Behind the calf of a powered brace, a small board joins the main cable to the leg's leads. This part encloses it.

Datum: centre of the flat seat; x across, y up, z outward.

- Seat: 29 × 66 mm, with M3 threads at x = ±19.5.
- Board: 22 × 48 mm, centred at y = 3, its top at z = 4.6.
- Above, a soft sleeve 10 mm across enters along y at z = 13.5. It rests on a tongue of the seat and must be gripped.
- Below, an M12 cable gland enters at z = 13.5. Its inner nut is 15 mm across flats and 2.8 mm thick, with flats facing outward. It must hold against tugs on the cable. A second tongue of the seat, 12 mm wide, rises to just under its thread.
- A 2.4 mm lead enters at the +x side, at y = −18.
- Sleeve and gland are already on finished cables when the box is closed.
- Wiped daily; 100 needed a year.

Neither cable can be threaded through a hole once its plugs are on, so both entries are notches open to the rim. The cover drops over the sleeve, and the gland slides into its notch sideways.

The gland's nut sets the depth. Its flat reaches 13.5 + 7.5 = 21 mm, the ceiling lies at 21.5, and a 2 mm wall makes 23.5 mm. The gland clamps a 4 mm wall, since tugs on the cable end there. The other walls are 2 mm, which leaves 25 mm inside for the 22 mm board.

The sleeve's notch is 10.4 mm wide but ends at z = 18.1, where the sleeve would reach 18.5. Screwing the cover down squeezes it by 0.4 mm onto its tongue. A slot of 4 × 9 mm passes the small lead. Left open round the lead, it would bare 36 − 4.5 = 31.5 mm² right beside the board, and a wet cloth could press liquid in. So a plug of soft closed-cell foam, 5 × 10 mm and 3 mm thick, is squeezed into the slot and glued there. It lies flush outside and stands 1 mm proud inside, where the board is 1.5 mm away. A 2 mm hole, 6 mm above the rim, grips the lead clear of the board's top, and a slit runs from it down to the seat. The lead is pressed up this slit before the cover is screwed down.

Two ears, 3 mm thick, take the screws outside the box. The long outer edges are rounded to 7 mm so that trousers don't catch. Printed PA12 needs no tool for these notches.

The part in CadQuery (millimetres):

```python
"""Junction cover."""

import cadquery as cq

CONDUIT_D = 10
CONDUIT_NOTCH = 10.4
CONDUIT_SQUEEZE = 0.4
POD_Z = (92, 158)
POD_W, POD_L, POD_DEEP, POD_WALL, GLAND_WALL = 29, POD_Z[1] - POD_Z[0], 23.5, 2, 4
POD_EAR, POD_LEAD_Z, POD_NOTCH_Y, GLAND_NOTCH = 19.5, 13.5, -18, 12.4
LOW = (True, True, False)

cap = cq.Workplane("XY").box(POD_W, POD_L, POD_DEEP, centered=LOW).edges("|Y and >Z").fillet(7)
room = (
    cq.Workplane("XY", origin=(0, (GLAND_WALL - POD_WALL) / 2, 0))
    .box(POD_W - 2 * POD_WALL, POD_L - POD_WALL - GLAND_WALL, POD_DEEP - POD_WALL, centered=LOW)
    .edges("|Y and >Z")
    .fillet(7 - POD_WALL)
)
ears = (
    cq.Workplane("XY")
    .slot2D(2 * POD_EAR + 9, 9)
    .pushPoints([(-POD_EAR, 0), (POD_EAR, 0)])
    .circle(1.7)
    .extrude(3)
    .cut(cq.Workplane("XY").box(POD_W - POD_WALL, POD_L, 3, centered=LOW))
)
# notch that presses the sleeve onto its tongue
conduit_notch = (
    cq.Workplane("XZ", origin=(0, POD_L / 2, 0))
    .slot2D(2 * (POD_LEAD_Z + CONDUIT_D / 2 - CONDUIT_SQUEEZE), CONDUIT_NOTCH, 90)
    .extrude(1.5 * POD_WALL, both=True)
)
# open to the rim, so that the gland stays on its finished cable
gland_notch = (
    cq.Workplane("XZ", origin=(0, -POD_L / 2, 0))
    .slot2D(2 * POD_LEAD_Z + GLAND_NOTCH, GLAND_NOTCH, 90)
    .extrude(1.5 * GLAND_WALL, both=True)
)
# notch for the sole lead, closed by a glued foam plug
lead_notch = cq.Workplane("XY", origin=(POD_W / 2, POD_NOTCH_Y, 0)).box(3 * POD_WALL, 4, 9, centered=LOW)

result = cap.cut(room).union(ears).cut(conduit_notch).cut(gland_notch).cut(lead_notch)
```
